Two of these plates hold the sliding jaws of a hydraulic vise down in their channel, one on each side. Datum: vise centre at the top of the housing, X along the jaws, Y toward this plate.

What surrounds it:
- Jaw feet reach out to Y 24.98, just under Z 0. Their necks end at Y 17.1, their flat backs at Z 14.9.
- Jaw heads overhang to Y 25 from Z 15.5 up, and are already in place when the plate is fitted.
- Housing: top face 174 × 88 mm, corners cut 8 mm at 45°; M8 threads at Y 32, X ±14.25, ±42.75 and ±74; 6 mm pins at (±31, 36), standing 3 proud.
- A cover rests on the plate with M5 screws at (±25, 23.5); a rubber strip under it wipes across plate and jaw.
- M8 table bolts at (±57, 42) are tightened from above.

If one jaw jams on opening, it lifts with up to 20.5 kN, shared by the two plates. Grease reaches the feet at Y 21. Needed: 600 a year.

Since the heads are already there, the plate has to slide in sideways. Two slots in its underside, 6.2 wide and open at the inner edge, run on to the pins and stop against them. That sets the inner edge at Y 17.2, 0.1 mm from the jaw's neck, without measuring.

It is 15 mm thick, which puts the cover 0.1 mm above the jaws' backs and keeps 0.5 mm under the heads. It overlaps each foot by 7.8 mm. Six M8 screws hold it, with heads sunk 9 mm so that nothing stands up.

The feet rub on its underside, so I mill it from flat 16MnCr5, case-harden it where the jaw runs, and grind both faces and the inner edge. Two grease grooves, 60 × 3 × 0.8 mm, lie over the feet. The upper inner edge stays square, since a chamfer there would open a gap under the rubber strip. Round flutes clear the table bolts.

The part in build123d (millimetres):

```python
"""Guide plate."""

from math import radians, tan
from build123d import *

WIDTH = 102
EDGE = 0.5  # broken edges and lead-ins
POINT = 140  # carbide drills
CORE = {5: 4.2, 6: 5, 8: 6.8, 10: 8.5, 12: 10.2}
ROOT_R = 0.5  # inside corners of hardened pieces
M8_CLEAR, M8_SINK_D = 9, 14.5
DOWEL_D = 6
BODY_L = 174
BODY_CORNER = 15
UPPER_W = 88
UPPER_CORNER = BODY_CORNER - (WIDTH - UPPER_W) / 2
FLUTE_X, FLUTE_Y, FLUTE_D, FLUTE_BREAK = 114, 84, 15, 1.5
PLATE_T, PLATE_GAP = 15, 34.4
PLATE_PITCH, PLATE_END_X, PLATE_SCREW_Y, PLATE_SINK = 28.5, 74, 32, 9  # four screws between the flutes, one beyond each
PLATE_SCREW_XS = [-PLATE_END_X, *[(k - 1.5) * PLATE_PITCH for k in range(4)], PLATE_END_X]
PIN_X = 31
PIN_Y = 36
PIN_SLOT_W, PIN_SLOT_DEPTH = DOWEL_D + 0.2, 3.5
PIN_SLOT_END = PIN_Y - (PIN_SLOT_W - DOWEL_D) / 2
LAND_Y, LAND_GROOVE_X, LAND_GROOVE_L, LAND_GROOVE_W = 21, 48, 60, 3  # grease grooves over the jaws' feet
GREASE_GROOVE_DEPTH = 0.8
COVER_SCREW_X = 50
COVER_SCREW_Y = 47
COVER_THREAD, COVER_DRILL = 8, 10


def four(pitch_x, pitch_y):
    return [(sx * pitch_x / 2, sy * pitch_y / 2) for sx, sy in ((-1, -1), (1, -1), (1, 1), (-1, 1))]


def level(points, z):
    return [Pos(x, y, z) for x, y in points]


def turned(*profile):
    """A solid of revolution about Z from (radius, z) corners."""
    with BuildPart() as part:
        with BuildSketch(Plane.XZ):
            Polygon(*profile, align=None)
        revolve(axis=Axis.Z)
    return part.part


def drilled(d, depth, wide=None, wide_depth=0, point=POINT):
    """A drilled hole down from z = 0 with its point; its mouth may be wider (a thread, a reamed seat)."""
    mouth = [(wide / 2, 0), (wide / 2, -wide_depth), (d / 2, -wide_depth)] if wide else [(d / 2, 0)]
    return turned((0, 0), *mouth, (d / 2, -depth), (0, -depth - d / 2 / tan(radians(point / 2))))


def tapped(size, thread, depth):
    return drilled(CORE[size], depth, size, thread)


def octagon(length, width, corner_x, corner_y):
    x, y = length / 2, width / 2
    half = [(x - corner_x, -y), (x, corner_y - y), (x, y - corner_y), (x - corner_x, y)]
    return half + [(-a, -b) for a, b in half]


def upper_outline():
    """The housing's top, with the four flutes for the table bolts; both guide plates follow it."""
    with BuildSketch() as outline:
        Polygon(*octagon(BODY_L, UPPER_W, UPPER_CORNER, UPPER_CORNER), align=None)
        with Locations(*four(FLUTE_X, FLUTE_Y)):
            Circle(FLUTE_D / 2, mode=Mode.SUBTRACT)
        fillet([v for v in outline.vertices() if abs(abs(v.X) - FLUTE_X / 2) < FLUTE_D / 2 and abs(abs(v.Y) - UPPER_W / 2) < 1e-6], FLUTE_BREAK)
    return outline.sketch


def plate_outline(stock=0):
    """With stock, its inner edge stands out by so much."""
    upper = upper_outline()
    with BuildSketch() as outline:
        add(upper)
        with Locations((0, PLATE_GAP / 2 - stock)):
            Rectangle(2 * BODY_L, WIDTH, align=(Align.CENTER, Align.MIN), mode=Mode.INTERSECT)
    return outline.sketch


with BuildPart() as plate:
    extrude(plate_outline(), PLATE_T)
    wiped = plate.edges().group_by(Axis.Z)[-1].sort_by(Axis.Y)[0]  # stays square under the scrapers
    chamfer([e for e in plate.edges().filter_by(Plane.XY) if e != wiped], EDGE)
    with Locations(*[(x, PLATE_SCREW_Y, PLATE_T) for x in PLATE_SCREW_XS]):
        CounterBoreHole(M8_CLEAR / 2, M8_SINK_D / 2, PLATE_SINK)
    with Locations(*level(four(COVER_SCREW_X, COVER_SCREW_Y)[2:], PLATE_T)):
        add(tapped(5, COVER_THREAD, COVER_DRILL), mode=Mode.SUBTRACT)
    with BuildSketch():
        for x in (-PIN_X, PIN_X):
            SlotCenterPoint((x, PLATE_GAP / 2), (x, PIN_SLOT_END), PIN_SLOT_W)
    extrude(amount=PIN_SLOT_DEPTH, mode=Mode.SUBTRACT)
    fillet([e for e in plate.edges(Select.LAST).group_by(Axis.Z)[-1] if e.center().Y > PLATE_GAP / 2 + EDGE], ROOT_R)
    with BuildSketch():
        with Locations((-LAND_GROOVE_X, LAND_Y), (LAND_GROOVE_X, LAND_Y)):
            SlotOverall(LAND_GROOVE_L, LAND_GROOVE_W)
    extrude(amount=GREASE_GROOVE_DEPTH, mode=Mode.SUBTRACT)

result = plate.part
```
